This plate hangs a small motor in a gripper's housing and sets the tension of its toothed belt.

Datum: the lead screw's axis; y runs from there to the motor, z across. The motor's axis is at y 27.9 and must be adjustable by 0.8 mm each way. Its face is 28 mm square, with a 22 mm pilot 2 mm high and four M2.5 threads, 4 mm deep, on a 23 mm square. The housing's wall has M2.5 threads at y 5.5, z ±11.3, and at y 45.9, z 0.

The room is 28.8 mm high up to y 43.8. Beyond that is only a bay 9 mm wide, ending at y 48.9. The room's front end is a half round of 14.4 mm radius about y 4.4; its rear corners have a radius of 5.2 mm, and the bay's end corners 3.2 mm. A pulley 14.8 mm across is already on the lead screw when motor and plate go in past it, along the screw's direction.

At the motor's full torque the belt pulls with 19 N, besides its preload. The motor warms the plate to about 66 °C. 1,000 a year.

Belt pull is small, so room and adjustment shape this plate. It is 3 mm of 6061, milled so that the 22.1 mm pilot bore and the screw holes are cut in one set-up. Motor and plate then slide together.

The body is 28.2 mm high, 0.3 mm a side less than its room. A round bay of 17 mm at the front lets the plate pass over the 14.8 mm pulley with 1.1 mm to spare.

The two front screws sit in slots that give 0.8 mm each way. The third sits on an ear 6 mm wide in the narrow rear bay. Its slot is open at the end: a closed one would reach y 48.1, and with 0.8 mm of travel would use up the whole bay, leaving no room for metal behind it.

Three millimetres also suits M2.5 × 6 motor screws, which then enter 3 mm of the motor's 4 mm threads.

CAD program (CadQuery, mm):

```python
"""Motor plate, drawn flat: x is the brief's y plus 14.5, y is the brief's z, and z = 0 lies on the motor's face."""

import cadquery as cq

SCREW_Y = 14.5  # the lead screw's axis
CLEAR = {2: 2.2, 2.5: 2.8, 3: 3.3}
MOTOR_PITCH = 23
MOTOR_PILOT = 22
CENTRES = 27.88
MOTOR_Y = SCREW_Y + CENTRES
MOTOR_SCREWS = [(MOTOR_Y + y * MOTOR_PITCH / 2, z * MOTOR_PITCH / 2) for y in (-1, 1) for z in (-1, 1)]
PLATE_T, PLATE_H, PLATE_FRONT, PLATE_REAR, PLATE_R = 3, 28.2, 16, 57, (3, 4.4)  # motor plate
PLATE_EAR_W, PLATE_EAR_END, PLATE_BAY = 6, 62.2, 17  # the bay passes over the large pulley
TENSION = 0.8  # motor and plate slide so far each way
PLATE_SCREWS = [(20, -11.3), (20, 11.3), (60.4, 0)]


def span(u0, u1, height):
    """A plate from u0 to u1, centred in height."""
    return cq.Workplane("XY").center((u0 + u1) / 2, 0).rect(u1 - u0, height).extrude(PLATE_T)


PILOT_BORE = MOTOR_PILOT + 0.1

ear = span(PLATE_REAR, PLATE_EAR_END, PLATE_EAR_W).edges("|Z and >X").fillet(1.5)

plate = (
    span(PLATE_FRONT, PLATE_REAR, PLATE_H)
    .edges("|Z and <X").fillet(PLATE_R[0])
    .edges("|Z and >X").fillet(PLATE_R[1])
    .union(ear)
)

# the inner corners where the ear meets the plate
plate = (
    plate.edges("|Z")
    .edges(
        cq.selectors.BoxSelector(
            (PLATE_REAR - 0.1, -PLATE_EAR_W / 2 - 0.1, 0),
            (PLATE_REAR + 0.1, PLATE_EAR_W / 2 + 0.1, PLATE_T),
        )
    )
    .fillet(1.5)
)

# The plate slides along the slots to tension the belt; the rear one is open.
plate = (
    plate.faces(">Z").workplane(origin=(0, 0, PLATE_T))
    .pushPoints([(SCREW_Y, 0)]).circle(PLATE_BAY / 2).cutThruAll()
    .pushPoints(PLATE_SCREWS[:2]).slot2D(2 * TENSION + CLEAR[2.5], CLEAR[2.5]).cutThruAll()
    .pushPoints([(PLATE_SCREWS[2][0] + TENSION, 0)]).slot2D(4 * TENSION + CLEAR[2.5], CLEAR[2.5]).cutThruAll()
    .pushPoints([(MOTOR_Y, 0)]).hole(PILOT_BORE)  # NEMA 11 pilot and screws
    .pushPoints(MOTOR_SCREWS).hole(CLEAR[2.5])
)

result = plate
```
